This pinion takes the drive of a prosthetic hand from a brake's output shaft to a steel wheel of 54 teeth, module 0.5, 20°, profile shift -0.2, whose axis is 17.5 mm away. The shaft's seat is 5.0 mm in diameter with two flats 4.2 mm apart; measured from its shoulder, a bearing begins at 4.0 mm and the wheel's teeth run from -0.1 to 3.6 mm, all inside a housing bore of 10.6 mm. It turns at about 100 rpm in grease and carries 0.74 N m when the overload clutch slips, and 1,500 are needed a year.

The centre distance fixes the teeth: 2 × 17.5 / 0.5 = 70 in all, so 16 here. A profile shift of +0.2 balances the wheel's, keeps the centre distance, and spares so small a pinion from undercut.

At slip the teeth carry 0.74 N m / 4 mm = 185 N. With a form factor of about 0.33, that is 185 / (0.5 × 3.6 × 0.33) = 310 MPa at the root. I hob them in 16MnCr5 and case-harden them, for a hard flank on a tough core.

The pinion is 3.8 mm long, which covers the wheel above the shoulder and leaves 0.2 mm to the bearing. Its tips are 9.2 mm across and clear the housing by 0.7.

The bore is broached to the shaft's two flats with 0.04 mm of play. That form carries the torque and leaves 0.95 mm of steel under the tooth roots, where a keyway would cut through most of it.

The model, in CadQuery:

```python
"""Drive pinion."""

import math
import cadquery as cq


def polar(radius, angle):
    return (radius * math.cos(math.radians(angle)), radius * math.sin(math.radians(angle)))


PINION = (0.5, 16, 0.2)
BACKLASH = 0.06
RUN = 0.04
PINION_W, PINION_SEAT, PINION_FLATS = (14.2, 18), 5, 4.2


def tip_diameter(gear):
    return gear[0] * (gear[1] + 2 + 2 * gear[2])


def toothed(gear):
    """Involute teeth, with a tooth on +X."""
    module, count, shift = gear
    pitch, pressure = module * count / 2, math.radians(20)
    base, tip, root = pitch * math.cos(pressure), tip_diameter(gear) / 2, pitch - (1.25 - shift) * module
    involute = lambda a: math.tan(a) - a
    thick = module * (math.pi / 2 + 2 * shift * math.tan(pressure)) - BACKLASH
    half = lambda r: math.degrees(thick / (2 * pitch) + involute(pressure) - involute(math.acos(min(base / r, 1))))
    start = max(base, root)
    middle = start + (tip - start) * 0.4
    outline = cq.Workplane("XY").moveTo(*polar(start, -half(start)))
    for k in range(count):
        a, b = 360 * k / count, 360 * (k + 1) / count
        outline = (
            outline
            .threePointArc(polar(middle, a - half(middle)), polar(tip, a - half(tip)))
            .threePointArc(polar(tip, a), polar(tip, a + half(tip)))
            .threePointArc(polar(middle, a + half(middle)), polar(start, a + half(start)))
            .lineTo(*polar(root, a + half(start)))
            .lineTo(*polar(root, b - half(start)))
            .lineTo(*polar(start, b - half(start)))
        )
    return outline.close()


def flatted(diameter, across_flats, length):
    """A round with a flat on +X and on -X."""
    flats = cq.Workplane("XY").rect(across_flats, 2 * diameter).extrude(length)
    return cq.Workplane("XY").circle(diameter / 2).extrude(length).intersect(flats)


PINION_HOLE = (PINION_SEAT + RUN, PINION_FLATS + RUN)

width = PINION_W[1] - PINION_W[0]
pinion = toothed(PINION).extrude(width).cut(flatted(*PINION_HOLE, width))

result = pinion
```
